This frame holds a small screw-driven slide together, 30,000 times a year. Heights are from the mounting face, lengths from the outer face of the front end. The screw's axis is 10 mm high. Two Ø3 h6 guide rods, 89.9 mm long, lie 5 mm to each side of it, 5.8 mm high, and are pushed in from the front.

At the front, a plastic bush with a Ø3.96 shank and ribs to Ø4.1 sits on the screw's axis, its flange inside. At 90 mm a Ø15 steel motor can butts against the rear end for good, centred by a Ø3.98 collar 0.7 mm long. Four M4 screws enter from below, 46.5 by 7.5 mm apart, centred at 45 mm. A slider 10 mm long, with its underside 1.7 mm high, needs 77 mm of travel. The screw pushes the ends apart with up to 12 N.

A U of 1.2 mm galvanised steel does all this in one piece, and the motor's steel can be welded to it. The floor stays 0.5 mm below the slider, and 87.6 mm remain between the uprights. At 30,000 a year a progressive die pays. It coins both bends square, then the seats are reamed and the M4 holes tapped.

The 12 N acts 9.4 mm above the middle of the floor. Through a pair of mounting holes, where 7.4 mm of width is left, that bends the sheet with 113 / 1.78 = 64 MPa, well within soft steel.

The rod seats are Ø3.02 in front, where the rods slip through, and Ø2.98 at the rear, where they are pressed. Both have lead-ins on the side from which the rods come. The bush and motor seats are Ø4. The rear upright is rounded to R7.5 to match the motor. The floor also has four edge notches, and each bend a 4 mm window.

The model, in FreeCAD:

```python
"""Bracket."""

import math

import FreeCAD as App
import Part
from FreeCAD import Vector

FRAME_L = 90
SHEET = 1.2
BEND_R = 1
BASE_W = 15.4
UPRIGHT_W = 15
TIP_H = 14
TIP_CORNER_R = 0.3
AXIS_Z = 10
NOTCH_FROM_END, NOTCH_L, NOTCH_DEPTH = 10, 8, 2.2
NOTCH_RELIEF_R = 0.3
BEND_WINDOW_W = 4
MOUNT_THREAD = 4
MOUNT_ALONG, MOUNT_ACROSS = 46.5, 7.5
TIP_SEAT_D = 4
MOTOR_SEAT_D = 4  # the screw passes here, and the centring plate pilots the motor in it
LEAD_IN = 0.2
BEND_END = SHEET + BEND_R
ROD_D = 3  # h6 shaft for LM3UU ball bushes
ROD_OFFSET, ROD_Z = 5, 5.8
ROD_SLIP_D = 3.02  # in the tip upright: the ball track passes freely, and the rod's end is bonded
ROD_PRESS_D = 2.98  # in the motor upright
ROD_LEAD_IN = 0.15
MOUNT_HOLES = [(FRAME_L / 2 + i * MOUNT_ALONG / 2, j * MOUNT_ACROSS / 2) for i in (-1, 1) for j in (-1, 1)]
NOTCH_PLACES = [NOTCH_FROM_END + NOTCH_L / 2, FRAME_L - NOTCH_FROM_END - NOTCH_L / 2]
ROD_PLACES = [(-ROD_OFFSET, ROD_Z), (ROD_OFFSET, ROD_Z)]

X = Vector(1, 0, 0)


def side_point(x, z):
    return Vector(x, -UPRIGHT_W / 2, z)


def line(a, b):
    return Part.LineSegment(a, b).toShape()


def arc(a, b, c):
    return Part.Arc(a, b, c).toShape()


def countersunk(radius, sink_radius, point, direction):
    """Cutter for a hole through the sheet with a 90 degree countersink at point."""
    hole = Part.makeCylinder(radius, SHEET, point, direction)
    return hole.fuse(Part.makeCone(sink_radius, 0, sink_radius, point, direction))


# side profile: the bent sheet
far = FRAME_L - BEND_END
outer = BEND_END * (1 - math.sqrt(0.5))
inner = BEND_END - BEND_R * math.sqrt(0.5)
p = [
    side_point(0, TIP_H),
    side_point(0, BEND_END),
    side_point(BEND_END, 0),
    side_point(far, 0),
    side_point(FRAME_L, BEND_END),
    side_point(FRAME_L, AXIS_Z),
    side_point(FRAME_L - SHEET, AXIS_Z),
    side_point(FRAME_L - SHEET, BEND_END),
    side_point(far, SHEET),
    side_point(BEND_END, SHEET),
    side_point(SHEET, BEND_END),
    side_point(SHEET, TIP_H),
]
side = Part.Wire([
    line(p[0], p[1]),
    arc(p[1], side_point(outer, outer), p[2]),
    line(p[2], p[3]),
    arc(p[3], side_point(FRAME_L - outer, outer), p[4]),
    line(p[4], p[5]),
    line(p[5], p[6]),
    line(p[6], p[7]),
    arc(p[7], side_point(FRAME_L - inner, inner), p[8]),
    line(p[8], p[9]),
    arc(p[9], side_point(inner, inner), p[10]),
    line(p[10], p[11]),
    line(p[11], p[0]),
])
bracket = Part.Face(side).extrude(Vector(0, UPRIGHT_W, 0))
tip_corners = [
    e for e in bracket.Edges
    if abs(e.CenterOfMass.z - TIP_H) < 1e-4 and abs(e.Length - SHEET) < 1e-4
]
bracket = bracket.makeFillet(TIP_CORNER_R, tip_corners)

# round head of the motor upright
head_a = Vector(FRAME_L - SHEET, -UPRIGHT_W / 2, AXIS_Z)
head_top = Vector(FRAME_L - SHEET, 0, AXIS_Z + UPRIGHT_W / 2)
head_b = Vector(FRAME_L - SHEET, UPRIGHT_W / 2, AXIS_Z)
head = Part.Face(Part.Wire([arc(head_a, head_top, head_b), line(head_b, head_a)])).extrude(X * SHEET)
base = Part.makeBox(FRAME_L - 2 * BEND_END, BASE_W, SHEET, Vector(BEND_END, -BASE_W / 2, 0))
bracket = bracket.fuse(head).fuse(base).removeSplitter()

# edge notches with corner reliefs, and the mounting holes
for x in NOTCH_PLACES:
    for j in (-1, 1):
        x0, x1 = x - NOTCH_L / 2, x + NOTCH_L / 2
        r = NOTCH_RELIEF_R
        y_out = j * (BASE_W / 2 + NOTCH_DEPTH)
        y_in = j * (BASE_W / 2 - NOTCH_DEPTH)
        y_relief = y_in - j * r
        notch = Part.Wire([
            line(Vector(x0, y_out, 0), Vector(x0, y_in, 0)),
            arc(Vector(x0, y_in, 0), Vector(x0 + r, y_relief, 0), Vector(x0 + 2 * r, y_in, 0)),
            line(Vector(x0 + 2 * r, y_in, 0), Vector(x1 - 2 * r, y_in, 0)),
            arc(Vector(x1 - 2 * r, y_in, 0), Vector(x1 - r, y_relief, 0), Vector(x1, y_in, 0)),
            line(Vector(x1, y_in, 0), Vector(x1, y_out, 0)),
            line(Vector(x1, y_out, 0), Vector(x0, y_out, 0)),
        ])
        bracket = bracket.cut(Part.Face(notch).extrude(Vector(0, 0, SHEET)))
for x, y in MOUNT_HOLES:
    bracket = bracket.cut(Part.makeCylinder(MOUNT_THREAD / 2, SHEET, Vector(x, y, 0)))

for x in (0, FRAME_L - BEND_END):  # a window through each bend
    bracket = bracket.cut(Part.makeBox(BEND_END, BEND_WINDOW_W, BEND_END, Vector(x, -BEND_WINDOW_W / 2, 0)))

bracket = bracket.cut(Part.makeCylinder(TIP_SEAT_D / 2, SHEET, Vector(0, 0, AXIS_Z), X))
bracket = bracket.cut(
    countersunk(MOTOR_SEAT_D / 2, MOTOR_SEAT_D / 2 + LEAD_IN, Vector(FRAME_L, 0, AXIS_Z), -X)
)
for x, seat_d in ((0, ROD_SLIP_D), (FRAME_L - SHEET, ROD_PRESS_D)):
    for y, z in ROD_PLACES:
        bracket = bracket.cut(countersunk(seat_d / 2, ROD_D / 2 + ROD_LEAD_IN, Vector(x, y, z), X))

result = bracket.removeSplitter()
Part.show(result)
```
